A robot arm keeps its tool level with a link between two parallel pivots, 945 mm apart. The lower pivot is fixed, and the link swings about it from 40° behind vertical to 85° ahead, plus 3° of overrun. Both pivots are 40 mm pins with a pair of 40 × 62 × 15 mm taper bearings and 50 × 62 × 5 mm seals, and there is room for eyes up to 55 mm wide. A round motor housing of 131 mm radius lies in the link's plane, its axis 260 mm ahead of the lower pivot and 150 mm below it. The pull reaches 4.6 kN. Length errors tilt the tool, so the eyes must lie within 0.1 mm. Fifty are needed each year, for use in oily workshop air.

The motor housing decides the shape. At 88° forward, the line between the pivots passes 300 × sin 32° = 159 mm from the housing's axis. A straight bar 52 mm deep would come within 3 mm of it, too little between two rough castings. I bow the link 68 mm to the rear, which opens the gap to more than 50 mm.

The bow costs bending: 4.6 kN × 68 mm = 313 N m at the middle. A section of 26 × 52 mm takes that at about 27 MPa, or 30 MPa with the direct pull, which is easy for ductile iron. Sand casting gives the curve and the eye bosses in one piece.

Each eye is 50 mm wide, with a 62 mm seat from either side and an 8 mm shoulder between, so the two bearings oppose each other behind their seals. Two 9 mm holes on the bar's centreline serve to clamp it for boring.

The model, in CadQuery:

```python
"""Curved link."""

import math
import cadquery as cq

ARM_L = 945
DRAFT = 1
STOCK = 3  # on cast faces that are machined
LEAD = 0.8  # lead-in chamfers
EDGE = 0.5
CUP_FIT = 0.025
CLEAR = {8: 9}
# 32908
SMALL_OUTER = 62
SMALL_WIDTH = 15
SMALL_SEAL = 5
SMALL_SHOULDER = 56
SMALL_EYE = 50
SEAL_GAP = 1
EYE_R = 46
ROD_W = 26
EYE_BOSS_R = 43
LINK_DEPTH, LINK_BOW = 52, 68
LINK_HOLES = [(125, -32), (ARM_L - 125, -32)]


def spun(profile):
    """A solid of revolution about Z, from (radius, z) corners."""
    return cq.Workplane("XZ").polyline(profile).close().revolve(360, (0, 0, 0), (0, 1, 0))


def eye_boss():
    """The upper half of a drafted round boss, machined to the eye's width, with its rim chamfered."""
    slope = math.tan(math.radians(2 * DRAFT))
    end = SMALL_EYE / 2
    r = EYE_BOSS_R + STOCK * slope
    drop = EDGE / (1 - slope)
    return spun([
        (0, 0),
        (r + end * slope, 0),
        (r + drop * slope, end - drop),
        (r - EDGE, end),
        (0, end),
    ])


def bearing_eye(tight=CUP_FIT):
    """The two cup seats, with a lead-in at their mouths, and the bore between their shoulders."""
    r = (SMALL_OUTER - tight) / 2
    mouth = SMALL_EYE / 2
    # From the eye's middle to the shoulders that its cups seat on
    floor = mouth - SMALL_SEAL - SEAL_GAP - SMALL_WIDTH
    upper = [
        (0, mouth),
        (r + LEAD, mouth),
        (r, mouth - LEAD),
        (r, floor),
        (SMALL_SHOULDER / 2, floor),
    ]
    return spun(upper + [(x, -z) for x, z in reversed(upper)])


def curved_link_body():
    """The link lies along X, with its lower pivot on the origin. It is bowed to the rear, which is -Y here, so that it clears the motor housing."""
    y = LINK_DEPTH / 2
    side = (
        cq.Sketch()
        .arc((0, -y), (ARM_L / 2, -y - LINK_BOW), (ARM_L, -y))
        .segment((ARM_L, y))
        .arc((ARM_L / 2, y - LINK_BOW), (0, y))
        .close()
        .assemble()
        .push([cq.Location((0, 0, 0)), cq.Location((ARM_L, 0, 0), (0, 0, 1), 180)])
        .circle(EYE_R)
        .clean()
        .reset()
        .vertices()
        .fillet(120)
    )
    boss = eye_boss()
    return (
        cq.Workplane("XY")
        .placeSketch(side)
        .extrude(ROD_W / 2, taper=DRAFT)
        .faces(">Z")
        .edges()
        .fillet(4)
        .union(boss)
        .union(boss.translate((ARM_L, 0, 0)))
        .mirror("XY", union=True)
    )


def make_curved_link():
    eye = bearing_eye()
    holes = (
        cq.Workplane("XY")
        .pushPoints(LINK_HOLES)
        .circle(CLEAR[8] / 2)
        .extrude(ROD_W, both=True)
    )
    return (
        curved_link_body()
        .cut(eye)
        .cut(eye.translate((ARM_L, 0, 0)))
        .cut(holes)
    )


result = make_curved_link()
```
